A telescope's counterweights hang on a steel shaft, and this part joins that shaft to the end of the mount's declination tube. With the tube's end face as datum, the tube is 120 mm outside and 98 mm inside for its first 24 mm, with eight M5 threads, 12 mm deep, on a 108 mm circle; the shaft is 47.6 mm thick and ends in an M40 x 2 stud, 44 mm long, with a 4 mm undercut at its shoulder. When the shaft is level, it weighs 1.16 kN with its weights and bends the joint with 635 N m at the shoulder. The dome is damp and unheated, and 120 caps are made a year.

The bending moment rules. The shaft's shoulder must pull up hard on a square face, so the stud gets 45 mm of thread, just longer than itself, in an 88 mm boss. The boss's end lies 50 mm from the tube.

There the moment grows to 635 + 1,160 × 0.05 = 693 N m. Tipping about the flange's edge, it puts about 1.9 kN on the most loaded of the eight M5 screws, which a tightened stainless screw can bear. The flange is the tube's 120 mm across and 22 mm thick, with the heads sunk 7 mm.

A spigot 97.95 mm across and 8 mm long centres the cap in the tube. Inside it an 86 mm hollow takes out 0.2 kg.

All of this is round, so it is turned from 6061-T6. Spigot, thread and the flange's face to the tube are cut in one chucking, with the boss in the jaws. The shaft takes its line from the boss's end, so the cap is then turned round, held by its rim in soft jaws with the flange's face against their step, and the boss's end is faced parallel to it within 0.02 mm. The screw holes follow on a mill.

CAD program (CadQuery, mm):

```python
"""Socket cap. Closes the Dec tube and holds the counterweight shaft."""

import cadquery as cq

SLIP = 0.05
LEAD_IN = 0.5
CLEARANCE = {3: 3.4, 4: 4.5, 5: 5.5, 6: 6.6, 8: 9, 10: 11, 16: 18}
HEAD_ROOM = {3: 6.5, 4: 8, 5: 9.5, 6: 11, 8: 14, 10: 17}
TUBE_D = 2 * 60
TUBE_END_BORE = 98
TUBE_SCREW_R = 54
SOCKET_T, SOCKET_D, SOCKET_L, SOCKET_SPIGOT, SOCKET_THREAD = 22, 88, 50, 8, 40
SOCKET_FLOOR, SOCKET_HOLLOW = -5, 86

spigot = TUBE_END_BORE - SLIP
cap = (
    cq.Workplane("XZ")
    .polyline([
        (SOCKET_THREAD / 2, -SOCKET_L),
        (SOCKET_D / 2 - 2, -SOCKET_L),
        (SOCKET_D / 2, -SOCKET_L + 2),
        (SOCKET_D / 2, -SOCKET_T),
        (TUBE_D / 2 - 1, -SOCKET_T),
        (TUBE_D / 2, -SOCKET_T + 1),
        (TUBE_D / 2, -LEAD_IN),
        (TUBE_D / 2 - LEAD_IN, 0),
        (spigot / 2, 0),
        (spigot / 2, SOCKET_SPIGOT - 0.8),
        (spigot / 2 - 0.8, SOCKET_SPIGOT),
        (SOCKET_HOLLOW / 2 + LEAD_IN, SOCKET_SPIGOT),
        (SOCKET_HOLLOW / 2, SOCKET_SPIGOT - LEAD_IN),
        (SOCKET_HOLLOW / 2, SOCKET_FLOOR),
        (SOCKET_THREAD / 2, SOCKET_FLOOR),
    ])
    .close()
    .revolve(360, (0, 0, 0), (0, 1, 0))
)
cap = (
    cap.copyWorkplane(cq.Workplane("YX", origin=(0, 0, -SOCKET_T)))
    .polarArray(TUBE_SCREW_R, 22.5, 360, 8)
    .cboreHole(CLEARANCE[5], HEAD_ROOM[5], 7, depth=SOCKET_T)
)

result = cap
```
